The end of each of a drone's two tail booms has to hold a tail panel and the servo for its rudder. The boom is a 35 × 0.8 mm tube that ends 32 mm behind the rudder's hinge line, with a 4.4 mm slot facing the panel, open at that end and reaching 72.8 mm ahead of the hinge line. The panel is 3.8 mm thick. It enters from 28 to 71 mm ahead of the hinge line and ends 3 mm past the tube's axis. The servo, 23.5 × 8 × 16.8 mm, turns a 3 mm rod on the hinge line through a 9 mm coupler with a set screw. Its two lugs span 33.9 mm and take 2.2 mm tapping screws 8.7 mm behind and 20.2 mm ahead of the hinge line; its lead runs forward in the tube. Two more 2.2 mm tapping screws enter the tube 22 mm behind and 61 mm ahead of the hinge line, 119° round from the panel, to opposite sides on left and right. Loads are about 15 N and 0.5 N m. Eighty are needed a year.

Pockets, slots and slanted bosses in one small plug call for printing, here in PA12. The body is 32.9 mm across, 0.5 mm less than the tube's bore, and 110 mm long. A 3 mm rounded cap closes the tube's end.

The panel slides into a slot 4.1 mm wide and is bonded there. Behind it a 3.8 mm key stands in the tube's own slot with 0.3 mm to spare on each side, and the plug has 0.25 mm all round in the bore. Together they let the socket turn by up to 0.55 / 17.3 rad, about 1.8° each way, until its screws are tight.

The servo goes in from the side away from the panel, into a pocket with 0.15 to 0.2 mm of play. A 9.8 mm bore clears the coupler, and a 4 mm side hole reaches its set screw. The tube covers both, so the servo is fitted and the set screw tightened before the tube slides on from ahead.

Elsewhere the plug is hollowed to a 1.1 mm shell and a central web, with 1.5 mm beside the panel's slot. Screw bosses stand on both sides, so the same piece serves left and right.

The model, in CadQuery:

```python
"""Tail socket. Closes the boom, takes the tail's tongue and houses the servo.

x runs ahead from the hinge line, z from the tube's axis toward the panel, which leans from the upright.
"""

import math
import cadquery as cq

SIDES = (1, -1)  # left, right
BOND = 0.1  # glue line
PLY = 3
BOOM_Y = 520
BOOM_Z = -36
TUBE_WALL = 0.8
COLLAR_D = 35
LEAD_IN = 0.5
TAIL_AFT = 32
TAIL_FORE = 71
TAIL_KNEE = 86
TAIL_Z = 206.5
TAIL_SKIN = 0.3
TAIL_THICK = PLY + 2 * (BOND + TAIL_SKIN)
TAIL_SLOPE = math.degrees(math.atan2(TAIL_Z - BOOM_Z, BOOM_Y - TAIL_KNEE))
TONGUE_X = 28
TONGUE_END = -3
TAIL_SERVO_Z = 4.4
TAIL_LUGS = (-8.7, 20.2)
SOCKET_SCREWS = (-22, 61)
TORQUE_ROD = 3
COUPLER_D = 9
COUPLER_Z = (7.5, 11, 14)


def sin(degrees):
    return math.sin(math.radians(degrees))


def cos(degrees):
    return math.cos(math.radians(degrees))


def room(x0, x1, y0, y1, z0, z1):
    size = abs(x1 - x0), abs(y1 - y0), abs(z1 - z0)
    return cq.Workplane("XY").box(*size, centered=False).translate((min(x0, x1), min(y0, y1), min(z0, z1)))


def rod(d, start, end):
    way = cq.Vector(end) - cq.Vector(start)
    return cq.Workplane(obj=cq.Solid.makeCylinder(d / 2, way.Length, cq.Vector(start), way))


def below(side, x, depth):
    """Straight under the boom's axis, in a panel's frame."""
    return x, -side * depth * cos(TAIL_SLOPE), -depth * sin(TAIL_SLOPE)


outside, slot = COLLAR_D / 2, TAIL_THICK / 2 + 0.15
plug, front = outside - TUBE_WALL - 0.25, TAIL_FORE + 7

socket = (
    rod(COLLAR_D, (-TAIL_AFT - 3, 0, 0), (-TAIL_AFT, 0, 0))
    .faces("<X").edges().fillet(2.5)
    .union(rod(2 * plug, (-TAIL_AFT, 0, 0), (front, 0, 0)).faces(">X").edges().chamfer(LEAD_IN))
    .union(room(-TAIL_AFT, TONGUE_X - 1, -TAIL_THICK / 2, TAIL_THICK / 2, 0, outside - 0.2))  # key in the tube's slot
)

for start, web in ((2 - TAIL_AFT, 5.9), (TONGUE_X - 2, slot + 1.5)):
    hollow = rod(2 * (plug - 1.1), (start, 0, 0), (front, 0, 0))
    socket = socket.cut(hollow.cut(room(start, front, -web, web, -outside, outside)))

socket = socket.union(rod(COUPLER_D + 3.4, (0, 0, TAIL_SERVO_Z - 2.8), (0, 0, COUPLER_Z[2] + 0.6)))

for x, side in ((x, side) for x in SOCKET_SCREWS for side in SIDES):  # bosses for either hand, so that both sockets are alike
    socket = socket.union(rod(5, below(side, x, 3), below(side, x, plug - 0.5)))
    socket = socket.cut(rod(1.7, below(side, x, 9), below(side, x, outside)))

socket = (
    socket
    .cut(room(TONGUE_X - BOND, TAIL_FORE + BOND, -slot, slot, TONGUE_END - BOND, outside))
    .cut(room(-6.2, 17.7, -4.15, 4.15, -outside, TAIL_SERVO_Z))
    .cut(room(TAIL_LUGS[0] - 3, TAIL_LUGS[1] + 3, -4.15, 4.15, -outside, TAIL_SERVO_Z - 2.8))
    .cut(room(0, front, -slot, slot, -outside, -7.5))
    .cut(rod(COUPLER_D + 0.8, (0, 0, -outside), (0, 0, COUPLER_Z[2] + 0.5)))
    .cut(rod(TORQUE_ROD + 1, (0, 0, 0), (0, 0, outside)))
    .cut(rod(4, (0, 0, COUPLER_Z[1]), (0, outside, COUPLER_Z[1])))
)
for x in TAIL_LUGS:
    socket = socket.cut(rod(1.7, (x, 0, 0), (x, 0, 9)))

result = socket
```
